The top unit in a stack of laboratory instruments has no display or knobs, but its front must match the units below. Design that front cover.

- It stands on a flat steel plate, 260 mm wide and 95 mm high, with corners rounded to 1 mm. Datum: the plate's lower left corner and outer face.
- The plate has 3.4 mm holes at (16, 18), (245, 18) and (160, 82) mm for fixing from behind; it is 2 mm thick.
- Four screw heads, 6.6 mm across and 2.9 mm high, stand on the plate 6.4 mm from its sides and 8.4 mm from its upper and lower edges. The cover must hide them.
- Family look: a gently bowed front with a crease 18 mm above the lower edge, below which it steps back 2 mm.
- It may stand out up to 25 mm.
- No fasteners in sight; flame-retardant; wiped with wet cloths.
- 400 a year.

A bowed front with a crease and no visible screws calls for a moulding. ABS V0 gives the finish and the flame rating. The shell is open at the back and parts at its rim, with 1° of draft on the sides so that it leaves the mould.

It covers the plate except at the tips of the corners, where its own 3 mm radius leaves about 0.8 mm of steel in sight, and stands out 21.5 mm at the crown of the bow. The wall is 2.5 mm thick. That leaves about 0.5 mm beside the plate's screw heads; a 3 mm wall would touch them.

Three bosses, about 6 mm across, run back from the front to the plate. Each has a blind hole 8 mm deep for a 2.9 mm tapping screw from behind, so nothing shows. The bosses are solid between the hole and the front: 6 mm of plastic behind a 2.5 mm wall, so a visible sink mark is likely at each. To make it fainter, deepen the holes before the mould is made, to 16 mm in the two lower bosses and 17.5 mm in the upper one; nearly 3 mm of plastic then remains in front of them, except above the crease, which crosses the two lower bosses: 5 mm remains there, so the mark fades less. The crease steps back 2 mm, and the chin below it leans back another 2 mm.

CAD program (CadQuery, mm):

```python
"""Box bezel. x and y start at the plate's lower left corner; z points at the user, and the plate's outer face lies at z = -21."""

import math
import cadquery as cq

DRAFT = 1
PILOT = 2.3  # for 2.9 tapping screws
MODULE_W = 260
BEZEL_D = 21
LOW_H = 95
CREASE = {LOW_H: 18}
BEZEL_WALL, BEZEL_BOW, CHIN_STEP, BOSS_D = 2.5, 1.5, 2, 6


def boss(d, z0, z1, points, draft):
    """Round bosses, d across at z0, that narrow toward z1 by the draft."""
    cone = cq.Solid.makeCone(d / 2, d / 2 - (z1 - z0) * math.tan(math.radians(draft)), z1 - z0)
    return cq.Workplane("XY", origin=(0, 0, z0)).pushPoints(points).eachpoint(lambda loc: cone.moved(loc))


def bezel_bosses(height):
    return [(16, 18), (MODULE_W - 15, 18), (160, height - 13)]


def bezel_form(height, by=0):
    """The bezel's outside, or a surface by inside it: bowed above the crease, stepped and leaning back below. Its own z points at the user."""
    crease, past = CREASE[height] + by, 4 if by else 0
    side = (
        cq.Workplane("YZ", origin=(-1, 0, 0))
        .moveTo(crease, -by)
        .lineTo(crease - 0.3, -CHIN_STEP - by)
        .lineTo(-1, -CHIN_STEP - 2 - by)
        .lineTo(-1, -40)
        .lineTo(height + 1, -40)
        .lineTo(height + 1, -2 - by)
        .threePointArc(((height + crease) / 2, BEZEL_BOW - 1 - by), (crease, -by))
        .close()
        .extrude(MODULE_W + 2)
    )
    outline = cq.Sketch().rect(MODULE_W - 2 * by, height - 2 * by).vertices().fillet(max(3 - by, 1.8))
    return (
        cq.Workplane("XY", origin=(MODULE_W / 2, height / 2, -BEZEL_D - past))
        .placeSketch(outline)
        .extrude(BEZEL_D + past + 5, taper=DRAFT)
        .intersect(side)
        .edges()
        .filter(lambda e: e.BoundingBox().zmin > -5 - by and abs(e.Center().y - crease) > 1)
        .fillet(1.3 if by else 1.5)
    )


height = LOW_H

room = (
    bezel_form(height, BEZEL_WALL)
    .cut(boss(BOSS_D - 0.4, -BEZEL_D, 4, bezel_bosses(height), -0.6))
    .union(boss(PILOT + 0.2, -BEZEL_D - 1, -BEZEL_D + 8, bezel_bosses(height), 0.6))
)

result = bezel_form(height).cut(room)
```
